On top of a crawler's front axle, a standard steering servo must be held with its output shaft pointing forward. The seat is a flat face 18 mm deep, from 10 mm ahead of the axle's centre line to 8 mm behind it. It has two M3 threads, 5 mm deep, on that line at 16 mm either side of the vehicle's middle. The servo's case is 40 by 20 mm, lying on its long side, and its lugs have holes 48 mm apart across and 10 mm apart in height. Servos of up to 3.5 N m are used, and the truck rolls over often. Staff swap servos with a hex key; 400 mounts are needed each year.

A servo pushing with 3.5 N m tries to tip its mount sideways: over screws 32 mm apart that is 3.5 / 0.032 = 110 N at each. A one-piece mount milled from 6061-T6 takes this without a joint between base and posts.

The base is 3.5 mm thick and 58 mm wide. Its two M3 screws are countersunk, because the servo's case lies directly over them. Two posts, 5.8 mm wide, stand 48 mm apart and leave 42.2 mm between them for the 40 mm case. The servo slides in from the front and its lugs screw to the posts' front faces.

Each post is 14 mm deep at the foot and 6 mm at the top, so most metal is where the bending is greatest. The M3 holes lie 5 and 15 mm above the base. That puts the underside of a 20 mm case exactly on the base, with no gap, so a thicker case sits too high by half of what it has over 20 mm. The play of its lug holes round the M3 screws must take that up; a spacer under the case would only make it worse.

The model, in CadQuery:

```python
"""Servo mount. The origin is on the axle's centre line, in the vehicle's middle and 27 mm below the seat; y points to the rear, z up from the seat."""

import cadquery as cq

PITCH = {1.6: 0.35, 2: 0.4, 2.5: 0.45, 3: 0.5, 4: 0.7}
CLEAR = {1.6: 1.8, 2: 2.2, 2.5: 2.7, 3: 3.2, 4: 4.2}
SINK = {2.5: 5.6, 3: 6.72}  # ISO 10642 heads
EDGE = 0.5  # the bright chamfer on billet edges
TRUSS_TOP = 27
TRUSS_V = (-10, 8)
SERVO_SCREW_X = 16
SERVO_PLATE_T = 3.5
SERVO_HOLES = (48, 10)
SERVO_HOLE_W = 35.5

x, top, face = SERVO_HOLES[0] / 2, TRUSS_TOP + SERVO_PLATE_T, TRUSS_V[0] + 4

plate = (
    cq.Workplane("XY", origin=(0, (TRUSS_V[0] + 11) / 2, TRUSS_TOP))
    .rect(2 * (x + 5), 11 - TRUSS_V[0])
    .extrude(SERVO_PLATE_T)
    .edges("|Z")
    .fillet(3)
    .faces(">Z")
    .edges()
    .chamfer(EDGE)
    .faces(">Z")
    .workplane(origin=(0, 0, top))
    .pushPoints([(side * SERVO_SCREW_X, 0) for side in (1, -1)])
    .cskHole(CLEAR[3], SINK[3], 90)
)

ear = (
    cq.Workplane("YZ", origin=(x, 0, 0))
    .polyline([(face, top), (8, top), (8, top + 6), (face + 6, top + 11), (face + 6, top + 18.5), (face, top + 18.5)])
    .close()
    .extrude(2.9, both=True)
    .edges(cq.selectors.NearestToPointSelector((x, 8, top + 6)))
    .fillet(2)
    .edges(cq.selectors.NearestToPointSelector((x, face + 6, top + 11)))
    .fillet(4)
    .faces(">Z")
    .edges("|X")
    .fillet(1.5)
)
ear = (
    ear.copyWorkplane(cq.Workplane("XZ", origin=(x, face, 0)))
    .pushPoints([(0, SERVO_HOLE_W + SERVO_HOLES[1])])
    .hole(3)
    # A blind thread, with its core hole three pitches deeper.
    .pushPoints([(0, SERVO_HOLE_W)])
    .hole(3, 7)
    .pushPoints([(0, SERVO_HOLE_W)])
    .hole(3 - PITCH[3], 7 + 3 * PITCH[3])
)

result = plate.union(ear).union(ear.mirror("YZ"))
```
